In the head of a delivery robot, a touch display lies face down against the front housing during assembly. Something must then hold it there from behind, against fingers that press on the screen.

Measured from the display's centre:
- The display is 232 × 150 mm and 7 mm thick, with a flat back.
- Four plastic bosses for 2.9 mm tapping screws stand at ±123 across and ±45 up and down. They end level with the display's back.
- A socket, 5 mm high, lies on the back from the centre line to 30 mm at one side, and 12 to 22 mm down. Its cable leaves there.
- Housing walls stand 137 mm to each side, and screw towers begin 75 mm above and below the centre.

Volume: 1,000 a year. It is never seen and stays dry.

Bosses and display end at one level, so a flat plate reaches across both and needs no bends. It is laser-cut from 1 mm DC01 steel and zinc plated.

The plate is 258 × 104 mm. It spans the display's width to the four 3.4 mm screw holes and stays clear of the walls and the screw towers.

A 150 × 56 mm window leaves the socket and its cable free. Above and below it, two bars 24 mm high run across the whole display and tie the plate's ends together. At 1 mm thick they bend more easily than the 7 mm display, so they give its middle little support. The display carries most of a finger's pressure by its own stiffness to its ends, where the plate backs it for 41 mm at each side, next to the screws. The window's corners are rounded to 8 mm and the outer corners to 5 mm, so no sharp point meets the cables behind. The display's cable still crosses a straight edge of the window, so all edges are deburred on both faces before plating.

The model, in build123d:

```python
"""Display frame."""

from build123d import *

CLEAR = {3: 3.4, 4: 4.5, 5: 5.5, 6: 6.6, 8: 9}  # clearance holes by thread
FRAME_BOSSES = [(sx * 123, sy * 45) for sx in (-1, 1) for sy in (-1, 1)]
FRAME_SIZE, FRAME_WINDOW, FRAME_T = (258, 104), (150, 56), 1


def oblong(size, radius, holes=None):
    with BuildSketch() as outline:
        RectangleRounded(*size, radius)
        for d, spots in (holes or {}).items():
            with Locations(spots):
                Circle(d / 2, mode=Mode.SUBTRACT)
    return outline.sketch


def frame_outline():
    with BuildSketch() as outline:
        add(oblong(FRAME_SIZE, 5, {CLEAR[3]: FRAME_BOSSES}))
        RectangleRounded(*FRAME_WINDOW, 8, mode=Mode.SUBTRACT)
    return outline.sketch


outline = frame_outline()
thickness = FRAME_T
drilled = None

with BuildPart() as flat:
    with BuildSketch():
        add(outline)
        for d, spots in (drilled or {}).items():
            with Locations(spots):
                Circle(d / 2, mode=Mode.SUBTRACT)
    extrude(amount=thickness)

result = flat.part
```
